Current enters or leaves a breaker's switching chamber through this part, which also leads the arc away. Sizes in mm; lengths from the pole's centre, heights from the arc stack's top, on which it lies.
- A silver tip, 3.4 wide, is brazed underneath at 15. A moving bridge presses it up with 1 N.
- The arc must run from the tip out over the stack, 20.2 to 34.2.
- Chamber walls are 11.91 apart. Ribs at 18.7 to 20.1 and from 34.3 leave 9.4 between them.
- An insulating plate, 1.4 thick, covers it at height 1. Its slot, 10.9 to 13, runs from 2.6 one side of centre to 5.9 the other, and should be shut against arc gas.
- Above, a coil reaches out to 10.6. A 0.9 copper wire at height 5.6, or a 1 mm steel bracket at 2.4 to 5.2, joins the outward face.
- The bracket carries a measuring strip, so nothing may shift.
- 4 A; 3,000,000 a year.

One strip of 1 mm copper can be the tip's carrier, the arc's upper runner and the riser to the next floor. It is stamped and bent once; 1 mm just fills the height between arc stack and insulating plate.

The runner is 11.4 mm wide over the stack and 14 mm long, which fits between the ribs with 0.1 mm at each end. Between tip and stack it narrows to a 5 mm neck, which passes the ribs' 9.4 mm gap.

Four teeth on the runner's edges make it 11.99 mm wide in a chamber of 11.91 mm. They bite 0.04 mm into each wall and anchor the measuring strip.

The riser stands at 11 to 12 mm, 0.4 mm clear of the coil, and rises to height 8.3, above both joints. It is 8.4 mm wide, far more than the current needs: 4 / 8.4 = 0.5 A/mm². The width is there because a wing on one side shuts the slot in the plate against arc gas.

The part in build123d (millimetres):

```python
"""Fixed contact. y runs outward from the pole's centre; the arc stack's top is at z = 17.2."""

from math import radians, tan
from build123d import *

pitch = 13.5
draft = 0.55
crush = 0.04  # the teeth are drawn this far into each chamber wall
floor_z = 6.2
partition_t = 1.8


def wall_x(z):
    """Half the width of a pole's chamber at height z."""
    return (pitch - partition_t) / 2 + (z - floor_z) * tan(radians(draft))


contact_z, contact_t, riser_y, riser_z, riser_w = 17.2, 1, 11, 25.5, 5
tip_y = 15
chute_y = (20.2, 34.2)
chute_w = 11.4
plate_w = 11.8
ADD = Mode.ADD
KEEP = Mode.INTERSECT
TOP = Plane.XY
SIDE = Plane.YZ
HERE = ((0, 0),)


def span(size, middle=0):
    return middle - size / 2, middle + size / 2


def mirrored(half):
    return half + [(-u, v) for u, v in reversed(half) if u]


def rise(sketch, w, mode=ADD, taper=0, on=TOP):
    """Extrudes a sketch from w[0] to w[1] along the plane's normal; it narrows by taper on the way."""
    solid = extrude(sketch, abs(w[1] - w[0]), dir=(0, 0, 1), taper=taper, mode=Mode.PRIVATE)
    add(on.offset(w[0]) * (solid if w[1] > w[0] else solid.mirror(TOP)), mode=mode)


def prism(points, w, mode=ADD, on=TOP, at=HERE, r=0, taper=0):
    with BuildSketch() as sketch:
        with Locations(*at):
            Polygon(*points, align=None)
        if r:
            fillet(sketch.vertices(), r)
    rise(sketch.sketch, w, mode, taper, on)


def bent(path, t, w, on):
    """Strip of thickness t along the middle line path, with an inner bend radius of t."""
    with BuildSketch() as sketch:
        with BuildLine():
            FilletPolyline(*path, radius=1.5 * t)
        trace(line_width=t)
    rise(sketch.sketch, w, ADD, 0, on)


contact_path = [(riser_y + contact_t / 2, riser_z), (riser_y + contact_t / 2, contact_z + contact_t / 2), (chute_y[1], contact_z + contact_t / 2)]
contact_teeth = [(wall_x(contact_z) + crush if abs(v) < 1 else chute_w / 2, y + v) for y in (23, 31.5) for v in (-1.4, -0.8, 0.8, 1.4)]
contact_half = [(riser_w / 2, chute_y[0]), (chute_w / 2, chute_y[0]), *contact_teeth, (chute_w / 2, chute_y[1])]


def contact_outline(start):
    return [(plate_w / 2, start), (plate_w / 2, tip_y), (riser_w / 2, tip_y + 3), *mirrored(contact_half), (-riser_w / 2, start)]


with BuildPart() as contact:
    bent(contact_path, contact_t, span(pitch), SIDE)
    prism(contact_outline(0), (contact_z, riser_z), KEEP)

result = contact.part
```
